Each load wheel of a warehouse truck turns on two 6210 ball bearings over a fixed axle of 49.98 mm diameter. The bearings' outer rings sit against shoulders in the hub that are 70 mm apart. We need the piece that goes between the two inner rings, which it may touch up to 62.4 mm across, clear of the seals. It must be able to pass the wheel's whole side thrust, up to 7 kN in a tight turn with a full load, from one inner ring to the other, so that the balls aren't squeezed sideways. The hub's bore around it is 76 mm. It doesn't turn. The wheel runs on damp or dusty concrete, and 240 pieces are needed a year.

Length is what matters here. At 70 mm the inner rings stand exactly as far apart as the hub's shoulders hold the outer ones, so neither bearing is preloaded. Facing both ends on a lathe gives that length and keeps them square, and thick S235 tube leaves little to turn away.

The bore is 50.5 mm, which slides over the axle with half a millimetre to spare. The outside is 62 mm. That bears on the inner rings only, just inside the 62.4 mm limit, and stays 7 mm clear of the turning hub all round.

With 0.5 mm chamfers the end face is 839 mm², so even the whole 7 kN would press on it with only 8 N/mm². Mild steel is plenty. Zinc plating keeps rust off in a place nobody sees until the wheel is changed.

The model, in CadQuery:

```python
"""Bearing spacer."""

import cadquery as cq

BEARING_W = 20
BEARING_SPAN = 110
SPACER_BORE = 50.5
SPACER_OD = 62
EDGE = 0.5

result = (
    cq.Workplane("XY")
    .circle(SPACER_OD / 2)
    .circle(SPACER_BORE / 2)
    .extrude(BEARING_SPAN - 2 * BEARING_W)
    .faces("<Z or >Z")
    .edges()
    .chamfer(EDGE)
)
```
